This piece carries helium from the welded end of a metal hose into the socket of a screwed fitting.

Distances run from the hose's weld plane towards the fitting.

- On the weld plane, a circular seam at 20.9 mm diameter joins the hose to a 23 mm collar. The piece is welded on over that seam, from outside.
- The fitting's socket is 12.8 mm in diameter, with its mouth at 32.3 mm and its floor at 42.3 mm. The joint is silver brazed.
- Beyond the socket floor the bore is 10.5 mm.
- A 20 mm wide adhesive band must fit on a plain cylinder between hose and socket.
- Pressure is 24 bar, with burst at four times that.
- Nowhere may the passage be smaller than an 8 mm bore.
- Quantity: 6,000 a year.

One end must weld to a 23 mm collar and the other must braze into a 12.8 mm socket. A reducer turned from 304 bar does both.

The tube is 12.7 mm outside, which leaves a 0.05 mm braze gap a side. Its 10.5 mm bore continues the fitting's bore. The wall is 1.1 mm.

At the hose end the piece widens to a dome 24 mm across and 4 mm long. A hollow 2 mm deep and 20.6 mm wide, with a 0.8 mm bevel outside, thins the dome to a rim 0.9 mm wide. Hoop stress is highest there, at 96 bar 9.6 x 10.3/0.9 = 110 MPa. The rim covers the 20.9 mm seam and is thin enough to weld through from outside.

A 1 mm radius eases the step from dome to tube. Past it, 27 mm of plain tube remains before the socket, enough for the 20 mm band.

CAD program (CadQuery, mm):

```python
"""Stub. The domed reducer and its tube; the dome's bevelled rim stands on the hose's cap weld.

+z points to the fitting; the weld plane lies at z = -47.3, and the tube ends at z = -5.
"""

import cadquery as cq

EDGE = 0.3  # broken edges
CORE_WALL = 0.2
HOSE_END = -47.5
TUBE_D, DOME_D, DOME_L, DOME_R, ROOT_R, WELD_BEVEL = 12.7, 24, 4, 3, 1, 0.8  # 1/2 inch tube end
TUBE_BORE, TUBE_END = 10.5, -5
CUP_D, CUP_DEPTH, CUP_R = 20.6, 2, 1.5  # hollows the dome to a rim that the weld goes through
WELD_Z = HOSE_END + CORE_WALL

stub = (
    cq.Workplane("XZ")
    .moveTo(TUBE_BORE / 2, WELD_Z + CUP_DEPTH)
    .lineTo(CUP_D / 2 - CUP_R, WELD_Z + CUP_DEPTH)
    .tangentArcPoint((CUP_R, -CUP_R))
    .lineTo(CUP_D / 2, WELD_Z)
    .lineTo(DOME_D / 2 - WELD_BEVEL, WELD_Z)
    .lineTo(DOME_D / 2, WELD_Z + WELD_BEVEL)
    .lineTo(DOME_D / 2, WELD_Z + DOME_L - DOME_R)
    .tangentArcPoint((-DOME_R, DOME_R))
    .lineTo(TUBE_D / 2 + ROOT_R, WELD_Z + DOME_L)
    .tangentArcPoint((-ROOT_R, ROOT_R))
    .lineTo(TUBE_D / 2, TUBE_END - EDGE)
    .lineTo(TUBE_D / 2 - EDGE, TUBE_END)
    .lineTo(TUBE_BORE / 2, TUBE_END)
    .close()
    .revolve(360, (0, 0, 0), (0, 1, 0))
)

result = stub
```
